A 12 kg battery drawer slides in and out over the flat steel floor of a serving robot. Four of these parts, two on each side, guide it and keep it from shifting sideways when the robot is bumped; allow 60 N on each. Measured from the drawer's centreline, its sides stand 94.5 mm out and are 25 mm high. A deck post begins 132 mm out, beside the rear pair. The floor plate is 5 mm thick and open to screws from above. Mop water may reach the parts, and the yearly need is 240.

A plain angle does this job: one leg stands beside the drawer, the other is screwed to the floor. It is laser-cut from 2 mm S235 sheet, bent once, and zinc-plated against mop water.

The upright face stands 95.5 mm from the centreline, which leaves the drawer 1 mm a side to slide. It is 24 mm high, just under the drawer's rim, and 40 mm long. With 60 N at its top edge, about 20 mm above the bend, the stress is 60 x 20 / 26.7 = 45 MPa, far below yield.

The foot points away from the drawer and is 28 mm long, so it ends 8.5 mm short of the post. Two 5.5 mm holes for M5 screws lie 20 mm from the upright face, where the heads clear the bend and a key comes straight down. All four pieces are the same.

The part in FreeCAD (millimetres):

```python
"""Battery chock. Two a side guide the battery drawer.

x = 0 is the upright face, 95.5 mm from the drawer's centreline, and x points away from the drawer; z = 0 is the top of the floor plate.
"""

import math
import FreeCAD as App
import Part
from FreeCAD import Vector

THIN_T = 2
CHOCK_W = 40
CHOCK_H = 24
CHOCK_FOOT = 28
CHOCK_SCREW = 20
CHOCK_PITCH = 22
CLEAR = {3: 3.4, 4: 4.5, 5: 5.5, 6: 6.6, 8: 9, 10: 11}
SIDES = (-1, 1)  # the two ways along the drawer from the part's middle


def pair(pitch):
    return [(0, side * pitch / 2) for side in SIDES]


def bend_radius(thickness):
    return thickness if thickness < 3 else 1.5 * thickness


def strip_section(foot, height, thickness):
    """The section of a strip that is bent along its centre line."""
    inner = bend_radius(thickness)
    outer = inner + thickness
    inner_mid = outer - inner * math.sqrt(0.5)
    outer_mid = outer - outer * math.sqrt(0.5)
    foot_line = Part.makePolygon([
        Vector(outer, 0, 0),
        Vector(foot, 0, 0),
        Vector(foot, 0, thickness),
        Vector(outer, 0, thickness),
    ])
    inner_bend = Part.Arc(
        Vector(outer, 0, thickness),
        Vector(inner_mid, 0, inner_mid),
        Vector(thickness, 0, outer),
    ).toShape()
    upright_line = Part.makePolygon([
        Vector(thickness, 0, outer),
        Vector(thickness, 0, height),
        Vector(0, 0, height),
        Vector(0, 0, outer),
    ])
    outer_bend = Part.Arc(
        Vector(0, 0, outer),
        Vector(outer_mid, 0, outer_mid),
        Vector(outer, 0, 0),
    ).toShape()
    return Part.Face(Part.Wire(foot_line.Edges + [inner_bend] + upright_line.Edges + [outer_bend]))


section = strip_section(CHOCK_FOOT, CHOCK_H, THIN_T)
section.translate(Vector(0, -CHOCK_W / 2, 0))
chock = section.extrude(Vector(0, CHOCK_W, 0))
for x, y in pair(CHOCK_PITCH):
    hole = Part.makeCylinder(CLEAR[5] / 2, THIN_T + 2, Vector(CHOCK_SCREW + x, y, -1))
    chock = chock.cut(hole)

result = chock
Part.show(result)
```
